You have the upper flange of a welded box beam, 4 m long, that carries a travelling robot carriage and, on top, a walkway.

Measure across from the beam's front face and along from the module's end. Two webs, 12 mm thick, stand at 0 to 12 and 300 to 312 mm. End plates 30.95 mm thick close the module, and your piece fits between them. It goes on after the webs. From then on a hand gets in only at the module's ends, through a window in each end plate. A pad 750 mm long, centred at 2,000 mm, is welded under your piece at 343 to 375 mm from the front; it bolts the beam to its column.

Five walkway joists cross it at 55, 1,000, 2,000, 3,000 and 3,945 mm. Each is drilled for M12 at 60 and 260 mm from the front. The deck's rear edge lies 940 mm from the front and carries 1,500 N.

The beam bends with up to 55 kN m; the chords' centres are 690 mm apart. Two per machine, 48 a year.

Flat bar of S355, 370 x 20 mm, sawn to 3,938 mm, does this with no cutting along its length. Bending puts 55 kN m / 0.69 m = 80 kN into it, only 11 MPa on 7,400 mm².

The column pad and the walkway decide the width. The bar runs 58 mm past the rear web, and so covers 27 mm of the pad's thickness. A person on the deck's rear edge then levers the joist about a line 570 mm away, and the rear screw, 110 mm inside that line, holds 7.8 kN. Cut flush with the web, the bar would leave that screw only 52 mm of lever and 18 kN, and would miss the pad by 31 mm.

Nuts can't be held inside along most of the box, so the ten M12 holes are tapped right through the 20 mm. They are drilled from the module's end as datum, less the end plate. Paint follows the welding, with the threads masked.

The model, in CadQuery:

```python
"""Top chord. x runs to the rear from the bar's middle, y up from mid-thickness, z along from the first end plate's inner face.
WEB_Y and JOIST_BOLT_Y count from a line 120 mm in front of the beam's front face, JOIST_X from the module's end."""

import cadquery as cq

T32 = 31.75
GROUND = 0.4
MODULE = 4000
END_T = T32 - 2 * GROUND
SPAN = MODULE - 2 * END_T
WEB_Y = (120, 420)
CHORD_W, CHORD_T = 370, 20
JOIST_X, JOIST_BOLT_Y = (55, 1000, 2000, 3000, 3945), (180, 380)

result = (
    cq.Workplane("XY")
    .box(CHORD_W, CHORD_T, SPAN, centered=(True, True, False))
    .copyWorkplane(cq.Workplane("XZ", origin=(0, CHORD_T / 2, 0)))
    .pushPoints([(y - WEB_Y[0] - CHORD_W / 2, x - END_T) for x in JOIST_X for y in JOIST_BOLT_Y])
    .circle(12 / 2)
    .cutBlind(CHORD_T)
)
```
